One end of a roller brush needs a plate that holds its bearing, its motor and the belt drive between them. From the motor's axis, the brush's axis is 140 mm away; its bearing, 15 × 32 × 9 mm, enters from the inner side and must slip in and out by hand. The motor, 52 mm across, sits on the inner side with a 25 mm pilot and four M5 threads on a 40 mm circle; an endless toothed belt runs outside and needs tensioning. The head's frame offers M5 threads at 49 and 89 mm towards the brush, 10 mm to each side of the line between the axes. A belt guard covers the outside. The belt pulls with up to 325 N. The annual number is 400, and the head works in spray.

Belt pull acts straight between the two axes, so a flat bar with round ends is the natural shape: 202 × 62 mm, laser-cut from 12 mm 6061-T6. The thickness comes from the bearing, 9 mm of seat plus a 3 mm lip. The seat is milled to 32.02 mm for a slip fit, and the lip's 28 mm hole lets the brush's shaft through.

To tension the belt, the motor moves and the brush stays put. Its pilot and four screws therefore sit in slots that allow 3 mm of travel along the line of the axes.

Four 5.5 mm holes meet the frame's threads. Two M5 threads, 31 and 109 mm from the motor's axis, hold the guard. Seat, slots and holes are all milled, which keeps the bearing and the motor in line, and the plate is anodised.

The part in FreeCAD (millimetres):

```python
"""Drive plate."""

import math
import FreeCAD as App
import Part
from FreeCAD import Vector

LEAD = 0.5  # lead-in chamfer of the bearing's seat
CLEAR = {3: 3.4, 4: 4.5, 5: 5.5, 6: 6.6, 10: 10.5}


def polar(radius, degrees):
    return radius * math.cos(math.radians(degrees)), radius * math.sin(math.radians(degrees))


RAIL_W = 20
SLOT_OFF = 10
SLOTS = (-SLOT_OFF, SLOT_OFF)
PULLEY_TEETH = 24
BELT_TEETH = 80
BELT_PITCH = 5
ARM = (BELT_TEETH - PULLEY_TEETH) * BELT_PITCH / 2
BEAM_X = -49
BEAM_FRONT = BEAM_X - RAIL_W / 2
END_T = 12
END_R = 31
BRUSH_BEARING = (15, 32, 9)
END_LIP_D = 28
DRIVE_SEAT = (BRUSH_BEARING[1] + 0.02, BRUSH_BEARING[2])  # H7, so that the bearing slips in and out: bore, depth
CORNER_SCREW = 30
END_SCREWS = [(x, y) for x in (BEAM_X, BEAM_FRONT - CORNER_SCREW) for y in SLOTS]
BRUSH_PILOT = 25
BELT_TAKE_UP = 3
BRUSH_MOTOR_SCREWS = [polar(20, a) for a in (45, 135, 225, 315)]
GUARD_SCREWS = (-31, -109)
GUARD_THREAD = 5


def obround(x, y, length, width):
    """A slot along x through the plate's thickness, centred on (x, y), with its length between centres."""
    x1, x2, r = x - length / 2, x + length / 2, width / 2
    outline = Part.Wire([
        Part.LineSegment(Vector(x1, y - r, 0), Vector(x2, y - r, 0)).toShape(),
        Part.Arc(Vector(x2, y - r, 0), Vector(x2 + r, y, 0), Vector(x2, y + r, 0)).toShape(),
        Part.LineSegment(Vector(x2, y + r, 0), Vector(x1, y + r, 0)).toShape(),
        Part.Arc(Vector(x1, y + r, 0), Vector(x1 - r, y, 0), Vector(x1, y - r, 0)).toShape(),
    ])
    return Part.Face(outline).extrude(Vector(0, 0, END_T))


def motor_slots():
    slots = [obround(0, 0, BELT_TAKE_UP, BRUSH_PILOT + 0.2)]
    slots += [obround(x, y, BELT_TAKE_UP, CLEAR[5]) for x, y in BRUSH_MOTOR_SCREWS]
    return slots


def hole(x, y, d):
    return Part.makeCylinder(d / 2, END_T + 2, Vector(x, y, -1))


def end_plate(outline, seat, holes):
    """Inner face at z = 0."""
    r, deep = seat[0] / 2, seat[1]
    centre = Vector(-ARM, 0, 0)
    plate = outline.cut(Part.makeCylinder(r, deep, centre))
    plate = plate.cut(Part.makeCone(r + LEAD, r, LEAD, centre))
    plate = plate.cut(hole(-ARM, 0, END_LIP_D))
    for h in holes:
        plate = plate.cut(h)
    return plate


plate = end_plate(obround(-ARM / 2, 0, ARM, 2 * END_R), DRIVE_SEAT, [hole(x, y, CLEAR[5]) for x, y in END_SCREWS])
for slot in motor_slots():
    plate = plate.cut(slot)
for x in GUARD_SCREWS:
    plate = plate.cut(hole(x, 0, GUARD_THREAD))

result = plate.removeSplitter()
Part.show(result)
```
